Between a robot's elbow and its wrist, 400 times a year, this link spans 465 mm from the elbow's face to the seat of the wrist's roll reducer. At the elbow, the datum, it meets a Ø156 face with a Ø70 bore, twelve M6 threads on Ø84 and a Ø6 dowel at radius 62; there it also holds a shaft bearing, 62 outside and 14 wide, from 1 mm behind the face to 13 ahead of it, whose Ø38 shaft turns along the axis. At the far end the reducer's Ø115 body goes 32.5 deep and is held by twelve M5 on Ø132; bending reaches 1,500 N m at the elbow and torsion 190 N m, every gram is carried at arm's length, and no screw heads may show outside.

Weight at arm's length calls for aluminium. Sand casting in A356, round one core, gives the flared hollow shape without a costly die.

The barrel is Ø112 outside and Ø98 inside. Its section modulus is about 57,100 mm³, so 1,500 N m gives 26 MPa.

- **Elbow end:** the screws go in from inside, through the open far end. Their Ø10 heads on Ø84 reach to Ø94, which the Ø98 bore clears. They bear on a web machined to 15 mm. A spigot 8 mm long centres the tube in the Ø70 bore.
- **Bearing:** its seat runs through spigot and web. A 2 mm lip of Ø57 stops it in front, and a circlip groove of Ø65 holds it behind.
- **Reducer end:** the barrel flares to Ø168, to put metal round the M5 threads.

A notch in the front rim takes a zero gauge. Two tapped pads and two small marks stand on the outside.

CAD program (build123d, mm):

```python
"""Forearm tube."""

import math
from collections import namedtuple
from functools import cache
from build123d import *

TUBE_START, J4_SEAT, WRIST_X = 310, 775, 1113  # along the forearm, from J3
PITCH = {3: 0.5, 4: 0.7, 5: 0.8, 6: 1, 8: 1.25, 10: 1.5, 12: 1.75, 16: 2}
TAP_DRILL = {3: 2.5, 4: 3.3, 5: 4.2, 6: 5, 8: 6.8, 10: 8.5, 12: 10.2, 16: 14}
CLEAR = {3: 3.4, 4: 4.5, 5: 5.5, 6: 6.6, 8: 9, 10: 11, 12: 13.5}
BLEND = 3
ZERO_NOTCH = (6, 4, 8)
Cycloid = namedtuple("Cycloid", "flange thick body circle count screw carrier out bolt_circle bolts ratio")
Wave = namedtuple("Wave", "flange thick body depth top circle screw output out bolt_circle bolt bolts thread shaft ratio hollow", defaults=[None])
Hollow = namedtuple("Hollow", "bore end d circle screw")  # the input shaft, which runs right through, and its tapped end
WAVE_4 = Wave(147, 11, 115, 32.5, 20, 132, 5, 97, 25, 72, 5, range(15, 360, 30), 7.5, 44, 50, Hollow(36, -39.5, 54, 45, 4))
WAVE_SCREWS = 12
BEARING = (35, 62, 14)
BEARING_SLIDE, BEARING_SHOULDER, BORE_CIRCLIP = 0.02, 57, (65, 2, 2.15)  # its outer ring locates the shaft, between a shoulder and a DIN 472 ring
RING_LENGTH = 20
MOUTH_X = 290
MOUTH_D = 70
MOUTH_CIRCLE = 84
MOUTH_SCREWS = 12
TUBE_LENGTH, TUBE_SPIGOT, TUBE_WEB = J4_SEAT - TUBE_START, 8, 17
TUBE_OUTSIDE = [(76, 0), (76, 16, 4), (56, 22, 16), (56, 346, 40), (66, 369, 10), (70, 407, 8), (84, 414, 5), (84, TUBE_LENGTH)]
TUBE_INSIDE = [(26, TUBE_WEB), (49, TUBE_WEB, 6), (49, 346, 40), (59, 372, 20), (63, 410, 10), (74, 420, 4), (74, 434, 4), (55, 440)]
TUBE_PADS, TUBE_PAD, TUBE_PAD_TOP = (109, 263), (40, 30), 69
TUBE_GRIP, TUBE_SEAT_D = 15, 96  # under the heads of its screws
TUBE_DOWEL, TUBE_DOWEL_R, TUBE_DOWEL_ANGLE = (6, 14), 62, 22.5
MARK, MARK_X = (14, 14, 86), 420  # marks at J4, on the shoulder of the flare
FORK_X = J4_SEAT + RING_LENGTH + 2 - WRIST_X  # rear face
FORK_FLANGE = [(0, 0), (88, 0), (88, 16, 4), (66, 21, 8), (66, 135), (0, 135)]
UP = (Align.CENTER, Align.CENTER, Align.MIN)
Threads = namedtuple("Threads", "face points size depth through pitch", defaults=[False, None])  # face: z points out of the metal


def frame(origin, z, x):
    return Plane(origin, x_dir=x, z_dir=z).location


def polar(r, angle, centre=(0, 0)):
    return centre[0] + r * math.cos(math.radians(angle)), centre[1] + r * math.sin(math.radians(angle))


def circle_of(diameter, angles, centre=(0, 0)):
    return [polar(diameter / 2, a, centre) for a in angles]


def evenly(count, start=0):
    return [start + k * 360 / count for k in range(count)]


def corners(a, b, centre=(0, 0)):
    return [(centre[0] + i * a, centre[1] + j * b) for i, j in ((1, 1), (-1, 1), (-1, -1), (1, -1))]


def rounded_box(width, height, r, centre=(0, 0)):
    return [(x, y, r) for x, y in corners(width / 2 - r, height / 2 - r, centre)]


def chain(circles, grow=0):
    """Arcs (start, middle, end, centre, radius) of the outline that runs anticlockwise round the circles and is tangent to each."""
    ways = []
    for (x, y, r), (u, v, s) in zip(circles, circles[1:] + circles[:1]):
        ways.append(math.degrees(math.atan2(v - y, u - x) - math.acos(max(-1, min(1, (r - s) / math.hypot(u - x, v - y))))))
    arcs = []
    for (x, y, r), a, b in zip(circles, ways[-1:] + ways, ways):
        sweep_angle = (b - a) % 360 - 360 * (r < 0)
        arcs.append((*(polar(r + grow, a + f * sweep_angle, (x, y)) for f in (0, 0.5, 1)), (x, y), r + grow))
    return arcs


def outline(circles, grow=0):
    with BuildSketch() as sketch:
        if len(circles) == 1:
            with Locations(circles[0][:2]):
                Circle(circles[0][2] + grow)
        else:
            arcs = chain(circles, grow)
            with BuildLine():
                for (start, middle, end, *_), following in zip(arcs, arcs[1:] + arcs[:1]):
                    ThreePointArc(start, middle, end)
                    if math.dist(end, following[0]) > 1e-3:
                        Line(end, following[0])
            make_face()
    return sketch.sketch


def level(z):
    return Plane.XY.offset(z)


def prism(circles, plane, *steps):
    """A solid through the outline at each (place, growth); a bare number is a place without growth."""
    steps = [s if isinstance(s, tuple) else (s, 0) for s in steps]
    with BuildPart() as part:
        sections = [plane(at) * outline(circles, grow) for at, grow in steps]
        if len(steps) == 2 and steps[0][1] == steps[1][1]:
            way = plane(steps[1][0]).origin - plane(steps[0][0]).origin
            extrude(sections[0], amount=way.length, dir=way.normalized())
        else:
            loft(sections, ruled=True)
    return part.part


def turned(profile):
    """A solid of revolution about z from (r, z) points; a third number rounds that corner."""
    with BuildPart() as part:
        with BuildSketch(Plane.XZ) as sketch:
            Polygon(*(point[:2] for point in profile), align=None)
            for r, z, radius in (point for point in profile if len(point) == 3):
                fillet(sketch.vertices().sort_by_distance((r, z, 0))[0], radius)
        revolve(axis=Axis.Z)
    return part.part


def rod(d, z0, z1, mode=Mode.ADD):
    with Locations((0, 0, min(z0, z1))):
        Cylinder(d / 2, abs(z1 - z0), align=UP, mode=mode)


def bore(d, z0, z1):
    rod(d, z0, z1, Mode.SUBTRACT)


def holes(points, d, z0, z1):
    with Locations(*points):
        bore(d, z0, z1)


def drill_depth(threads):
    return threads.depth + (1 if threads.through else 3 * PITCH[threads.size])


def tap(threads):
    """Tapped holes, plain at the major diameter, with the tap drill's run-out under blind ones."""
    r, core, deep = threads.size / 2, TAP_DRILL[threads.size] / 2, drill_depth(threads)
    run_out = [(r, -deep), (0, -deep)] if threads.through else [(r, -threads.depth), (core, -threads.depth), (core, -deep), (0, -deep - 0.6 * core)]
    hole = turned([(0, 0.5), (r, 0.5), *run_out])
    with Locations(*seats(threads)):
        add(hole, mode=Mode.SUBTRACT)


def seats(threads, grip=0):
    """Where the screws' heads bear, over a grip."""
    return [threads.face * Pos(x, y, grip) for x, y in threads.points]


def zero_notch(rim):
    """A notch in the rim of a face; x points outward, and z out of the face."""
    wide, deep, long = ZERO_NOTCH
    with Locations(rim):
        add(prism([(wide, 0, wide / 2), (wide / 2 - deep, 0, wide / 2)], level, -long, 1), mode=Mode.SUBTRACT)


def pad(x, y, top, length, width, root):
    """A small drafted pad that stands from the height root to top."""
    return prism(rounded_box(length, width, 4, (x, y)), level, (root, abs(top - root) * 0.06), (top, 0))


X, Y, Z = Vector(1, 0, 0), Vector(0, 1, 0), Vector(0, 0, 1)
O = Vector(0, 0, 0)
ALONG = frame(O, X, Z)  # z runs along a link
SEAT_4 = Pos(TUBE_LENGTH, 0, 0) * ALONG
BEARING_X = TUBE_START - 1
J4_NOTCHES = [frame((TUBE_LENGTH, TUBE_OUTSIDE[-1][0], 0), X, Y), frame((FORK_X, FORK_FLANGE[1][0], 0), -X, Y)]


def case_holes(unit):
    count = unit.count if isinstance(unit, Cycloid) else WAVE_SCREWS
    return circle_of(unit.circle, evenly(count, 180 / count))


TUBE_THREADS = Threads(Pos(TUBE_START, 0, 0) * ALONG, circle_of(MOUTH_CIRCLE, evenly(MOUTH_SCREWS)), 6, TUBE_START - MOUTH_X, True)
TUBE_DOWEL_AT = polar(TUBE_DOWEL_R, TUBE_DOWEL_ANGLE)
J4_THREADS = Threads(SEAT_4, case_holes(WAVE_4), WAVE_4.screw, 13)
TUBE_PAD_THREADS = Threads(Pos(0, 0, TUBE_PAD_TOP), [(x + way * TUBE_PAD[0] / 4, 0) for x in TUBE_PADS for way in (1, -1)], 6, 10)


@cache
def tube_skin():
    with BuildPart() as tube:
        with Locations(ALONG):
            r = MOUTH_D / 2 - 0.02
            add(turned([(0, -TUBE_SPIGOT), (r - 1, -TUBE_SPIGOT), (r, 1 - TUBE_SPIGOT), (r, 0), *TUBE_OUTSIDE, (0, TUBE_LENGTH)]))
        for x in TUBE_PADS:
            add(pad(x, 0, TUBE_PAD_TOP, *TUBE_PAD, 50))
            fillet(tube.edges(Select.NEW), BLEND)
        for way in (1, -1):
            add(pad(MARK_X, 0, way * MARK[2], *MARK[:2], way * 74))
    return tube.part


@cache
def tube_room():
    with BuildPart() as room:
        with Locations(ALONG):
            add(turned([(0, -20), (TUBE_INSIDE[0][0], -20), *TUBE_INSIDE, (TUBE_INSIDE[-1][0], TUBE_LENGTH + 10), (0, TUBE_LENGTH + 10)]))
    return room.part


with BuildPart() as tube:
    add(tube_skin())
    add(tube_room(), mode=Mode.SUBTRACT)
    with Locations(ALONG):
        r, end = WAVE_4.body / 2, TUBE_LENGTH
        add(turned([(0, end - WAVE_4.depth), (r, end - WAVE_4.depth), (r, end - 1), (r + 2, end + 1), (0, end + 1)]), mode=Mode.SUBTRACT)
        r, end, start = (BEARING[1] + BEARING_SLIDE) / 2, -TUBE_SPIGOT, BEARING_X - TUBE_START
        add(turned([(0, end - 1), (r + 1.5, end - 1), (r, end + 0.5), (r, start + BEARING[2]), (0, start + BEARING[2])]), mode=Mode.SUBTRACT)
        bore(BORE_CIRCLIP[0], start - BORE_CIRCLIP[2], start)  # DIN 472
        bore(BEARING_SHOULDER, start, TUBE_GRIP)
        bore(TUBE_SEAT_D, TUBE_GRIP, TUBE_GRIP + 6)
        holes(TUBE_THREADS.points, CLEAR[TUBE_THREADS.size], 0, TUBE_GRIP)
        holes([TUBE_DOWEL_AT], TUBE_DOWEL[0], 0, 8)
    zero_notch(J4_NOTCHES[0])
    for threads in (J4_THREADS, TUBE_PAD_THREADS):
        tap(threads)

result = tube.part
```
